A frameless motor in an exoskeleton joint needs its shaft. Put z = 0 at the pulley-side face of the first bearing, z toward the rotor.

- Two 8 × 16 × 5 bearings at z = 0 to 5 and 12.5 to 17.5, a loose spacer between their inner rings. These rings must be pressed on, and their lands are 10.6 mm across.
- Rotor cup with an 8 mm bore, z = 18.5 to 23, pressed on.
- A disc magnet, 6 × 2.5 mm, its face at z = 23, read by a sensor above it. Its field must not be drawn off sideways.
- A belt pulley with a 6 mm D-bore, its flat 2.5 mm from the axis, from z = -16.1 up to the first bearing. Belt centre z = -11.

Torque is 1.2 N m at peak, belt pull 160 N, speed 1,800 rpm. 200 a year.

The magnet decides the material. Carbon steel round it would short its field, while austenitic 303 hardly does, and it turns cleanly. The shaft is turned from both ends in a collet.

Only one diameter change is needed on the pulley side, from 5.98 to 8.004 mm at z = 0. Both bearings press onto the larger part from there, up to a 10.4 mm collar, which stays inside the inner ring's 10.6 mm land. The collar is 1 mm thick and also keeps the cup off the bearing. The cup's seat is 8.045 mm for a firm press.

The magnet drops into a recess 6.05 mm wide and 2.5 mm deep, which leaves a 1 mm wall under the cup.

A milled flat runs along the pulley seat and ends 0.5 mm short of the step to the bearing seat, so that the step's radius runs all round. At the step the belt bends the shaft with 160 × 11 = 1,760 N mm, about 93 MPa even with the flat counted in. A sharp corner wouldn't do there: even if the tool left a radius of 0.1 mm, the corner would raise that about 2.5 times, to 230 MPa, and in continuous rotation 303 bears some 240 MPa polished and 200 as turned. So the step has a 0.3 mm radius, and the end of the flat too: the peak is then about 180 MPa, which 303 bears. The pulley's designer is asked for a 1 mm chamfer at the bearing end of the bore, to clear the radius and the 0.5 mm that stay round. It is no wider than the bearing's bore, so it takes nothing from the face that meets the inner ring.

The model, in build123d:

```python
"""Motor shaft. The first bearing's face, z = 0 in the brief, lies at z = 46.5 here."""

from build123d import *

EDGE = 0.3  # lead-in on turned edges where no other is given; this shaft has 0.2
BEARINGS = {71805: (25, 37, 7, 28.8), 685: (5, 11, 5, 6.9), 688: (8, 16, 5, 10.6)}  # bore, outside, width, inner ring
SUN_JOURNAL, SUN_BEARING_OD, SMALL_W, _ = BEARINGS[685]
MOTOR_JOURNAL, MOTOR_BEARING_OD, _, _ = BEARINGS[688]
JOURNAL_FIT = 0.004
BELT_Z = 35.5
PULLEY_FACE = 10.3
PULLEY_Z = BELT_Z - PULLEY_FACE / 2
PULLEY_BORE = 6
PULLEY_FLAT = 2.5
STEP_R, FLAT_SHORT = 0.3, 0.5  # radius at the step to the bearing seat and at the flat's end; the flat ends so far short of the step
ROTOR_Z = 51
ROTOR_L = 14
MOTOR_BEARING_Z = (46.5, 59)
TUBE_TOP = MOTOR_BEARING_Z[1] + SMALL_W
COLLAR_D = 10.4
SHAFT_TOP = 69.5
MAGNET_D = 6
MAGNET_T = 2.5
CUP_Z = ROTOR_Z + ROTOR_L


def broken(points, edge=EDGE):
    """A lathe profile of (diameter, z), anticlockwise, with a chamfer on each square outside corner."""
    out = []
    for before, here, after in zip(points[-1:] + points, points, points[1:] + points[:1]):
        a, p, b = (Vector(d / 2, z) for d, z in (before, here, after))
        u, v = (p - a).normalized(), (b - p).normalized()
        if here[0] and u.cross(v).Z > 0.99 and min((p - a).length, (b - p).length) > 2.4 * edge:
            out += [(2 * q.X, q.Y) for q in (p - u * edge, p + v * edge)]
        else:
            out.append(here)
    return out


def half_section(profile):
    with BuildSketch(Plane.XZ) as section:
        Polygon(*[(d / 2, z) for d, z in profile], align=None)
    return section.sketch


CUP_SEAT, MOTOR_SEAT_D = MOTOR_JOURNAL + 0.045, MOTOR_JOURNAL + JOURNAL_FIT  # pressed
MOTOR_SHAFT = broken([(0, PULLEY_Z), (PULLEY_BORE - 0.02, PULLEY_Z), (PULLEY_BORE - 0.02, MOTOR_BEARING_Z[0]), (MOTOR_SEAT_D, MOTOR_BEARING_Z[0]), (MOTOR_SEAT_D, TUBE_TOP), (COLLAR_D, TUBE_TOP),
                      (COLLAR_D, CUP_Z), (CUP_SEAT, CUP_Z), (CUP_SEAT, SHAFT_TOP), (MAGNET_D + 0.05, SHAFT_TOP), (MAGNET_D + 0.05, SHAFT_TOP - MAGNET_T), (0, SHAFT_TOP - MAGNET_T)], 0.2)
MOTOR_FLAT_L = MOTOR_BEARING_Z[0] - PULLEY_Z

with BuildPart() as shaft:
    revolve(half_section(MOTOR_SHAFT), Axis.Z)
    step = shaft.edges().filter_by(GeomType.CIRCLE).filter_by_position(Axis.Z, MOTOR_BEARING_Z[0] - 0.01, MOTOR_BEARING_Z[0] + 0.01)
    fillet(step.sort_by(SortBy.LENGTH)[0], STEP_R)  # the belt bends the shaft most here
    with BuildSketch(Plane.XZ):  # the flat drives the small pulley
        with Locations((PULLEY_FLAT, PULLEY_Z)):
            Rectangle(PULLEY_BORE, MOTOR_FLAT_L - FLAT_SHORT, align=(Align.MIN, Align.MIN))
        fillet(vertices().group_by(Axis.X)[0].sort_by(Axis.Y)[-1], STEP_R)
    extrude(amount=PULLEY_BORE / 2, both=True, mode=Mode.SUBTRACT)

result = shaft.part
```
